A robot's elbow offers a signal socket for the user's gripper, and this part carries it, facing backward under a cast shelf. Heights are taken from the line through the two fixing threads.

- Threads: two M4, 24 mm apart, in the shelf's flat rear face. The face ends 6.5 mm below them.
- Socket: M20 x 1 shank, 8 mm long, with a 28 mm flange outside and a lock nut, 24 across flats, inside.
- A motor with a bevelled corner lies behind. The free depth is 33 mm at 28 below the threads and shrinks to 7.5 mm at 54 below.
- The socket's cable has to bend away in that space.
- Plugging pushes with up to 50 N.
- One on each arm, 1,500 a year.

The socket has to hang below the shelf's face but not far, because the room for its cable shrinks quickly. Its centre goes 28 mm below the threads. There the lock nut clears the shelf by over 7 mm. The shank stands 6 mm out of the plate into the 33 mm of depth, so the cable has 27 mm to turn in.

Nothing else asks for a bend, so the part is a flat plate: 38 wide, 52 high and 2 thick, laser-cut from S355. It leaves 5 mm beside the flange and 4 below it. The socket's hole is 20.5 mm and the screw holes are 4.5. The corners have a 5 mm radius.

A push of 50 N acts 21.5 mm below the edge of the shelf's face: 1.08 N m on 38 × 2² / 6 = 25 mm³, or 42 MPa. Powder coating protects it.

CAD program (CadQuery, mm):

```python
"""Socket bracket, placed as on the elbow: x forward, y to the left, z up.

The line through the two fixing threads is at z = 72, and the shelf's rear face at x = -52.
"""

import cadquery as cq

CLEARANCE = {3: 3.4, 4: 4.5, 5: 5.5, 6: 6.6, 8: 9, 10: 11, 12: 13.5}  # ISO 273, medium
SHEET = 2


def box(a0, a1, b0, b1):
    return [(a0, b0), (a1, b0), (a1, b1), (a0, b1)]


SHELF, SHELF_Z = box(-49, 54, -60, 58), (66, 78)
USER_BRACKET_SCREWS, HAND_SOCKET = [(26, 72), (50, 72)], (38, 44)

BRACKET_X = SHELF[0][0] - 3 - SHEET

bracket = (
    cq.Workplane("YZ")
    .workplane(offset=BRACKET_X)
    .polyline(box(19, 57, 26, SHELF_Z[1]))
    .close()
    .extrude(SHEET)
    .edges("|X")
    .fillet(5)
)

holes = (
    cq.Workplane("YZ", origin=(BRACKET_X, 0, 0))
    .pushPoints(USER_BRACKET_SCREWS)
    .circle(CLEARANCE[4] / 2)
    .extrude(SHEET)
    .pushPoints([HAND_SOCKET])
    .circle(20.5 / 2)
    .extrude(SHEET)
)

result = bracket.cut(holes)
```
